A fan of 457 mm blows air through the radiator of a generator set, and the air must not escape between the two. Take the fan's axis and the radiator's near face as datum. The face to be covered reaches ±272.5 mm sideways, 328 down and 282 up, between side plates. The blades' middle plane lies 57 mm before it, and fan and radiator are held rigidly together. A hose spigot of 38 mm comes through at 212 sideways and 288 down. Guards fasten with M5 screws: 35 mm before the radiator on both sides (at −305, −24 and 257) and on top (at ±200), and 30 mm before it underneath (at ±150). 200 are needed a year.

This is a shallow box, open toward the radiator. I cut it from 2.5 mm DC01 and fold four flanges, which needs no tool of its own at this number. The corners are relieved by 5.5 mm, so that the bends don't collide.

The front wall stands 53 mm before the radiator, close to the blades' middle plane, so that the blades work inside the opening. Behind it the air has room to spread into the corners. The opening is 477 mm, 10 mm from the tips. A wider gap would let air flow back; a much smaller one would ask too much of the alignment.

The spigot passes a hole of 46 with 4 mm all round, and its hose clip stays outside, within reach. Sheet of 2.5 mm is too thin for good M5 threads, so the ten fixing holes are 6.4 mm and take press nuts.

The part in CadQuery (millimetres):

```python
"""Fan shroud.

X runs toward the radiator, whose near face lies at X = 615. Z points up, and Y to the left as seen from the fan, whose axis lies at Y = 0, Z = 290.
"""

import cadquery as cq

PRESS_NUT_HOLE = {4: 5.4, 5: 6.4, 6: 8.7}
FAN_AT = (0, 290)
FAN_D = 457
RADIATOR_Y = 275
RADIATOR_T = 2.5
CORE_X0 = 615
CORE_Y = RADIATOR_Y - RADIATOR_T
SHROUD_X, SHROUD_LOW, SHROUD_TOP = 562, -40, 572
BOTTOM_HOSE_AT = (212, 2)
BOTTOM_HOSE_BORE = 38
GUARD_SPOTS = [(580, z) for z in (-15, 266, 547)]
HOOD_TOP_SPOTS = [(580, -200), (580, 200)]
UNDERGUARD_SPOTS = [(585, -150), (585, 150)]


def channel(plane, axis, width, length):
    """A sheet folded into a channel that runs along the axis and opens to +X; its inside bend radius is the sheet's thickness."""
    t, depth, middle = RADIATOR_T, CORE_X0 - SHROUD_X, (SHROUD_LOW + SHROUD_TOP) / 2
    bends = f"|{axis} and <X"
    outside = (
        cq.Workplane(plane, origin=(SHROUD_X, 0, middle))
        .box(depth, width, length, centered=(False, True, True))
        .edges(bends)
        .fillet(2 * t)
    )
    inside = (
        cq.Workplane(plane, origin=(SHROUD_X + t, 0, middle))
        .box(depth - t, width - 2 * t, length, centered=(False, True, True))
        .edges(bends)
        .fillet(t)
    )
    return outside.cut(inside)


low, relief = SHROUD_LOW, 2 * RADIATOR_T + 0.5
height = SHROUD_TOP - low

shroud = channel("XY", "Z", 2 * CORE_Y, height - 2 * relief).union(
    channel("XZ", "Y", height, 2 * (CORE_Y - relief))
)

fan_and_hose = (
    cq.Workplane("YZ", origin=(SHROUD_X, 0, 0))
    .moveTo(*FAN_AT)
    .circle((FAN_D + 20) / 2)
    .moveTo(*BOTTOM_HOSE_AT)
    .circle((BOTTOM_HOSE_BORE + 8) / 2)
    .extrude(RADIATOR_T)
)
guard_holes = (
    cq.Workplane("XZ")
    .pushPoints(GUARD_SPOTS)
    .circle(PRESS_NUT_HOLE[5] / 2)
    .extrude(CORE_Y, both=True)
)
hood_top_holes = (
    cq.Workplane("XY", origin=(0, 0, SHROUD_TOP - RADIATOR_T))
    .pushPoints(HOOD_TOP_SPOTS)
    .circle(PRESS_NUT_HOLE[5] / 2)
    .extrude(RADIATOR_T)
)
underguard_holes = (
    cq.Workplane("XY", origin=(0, 0, low))
    .pushPoints(UNDERGUARD_SPOTS)
    .circle(PRESS_NUT_HOLE[5] / 2)
    .extrude(RADIATOR_T)
)

result = shroud.cut(fan_and_hose).cut(guard_holes).cut(hood_top_holes).cut(underguard_holes)
```
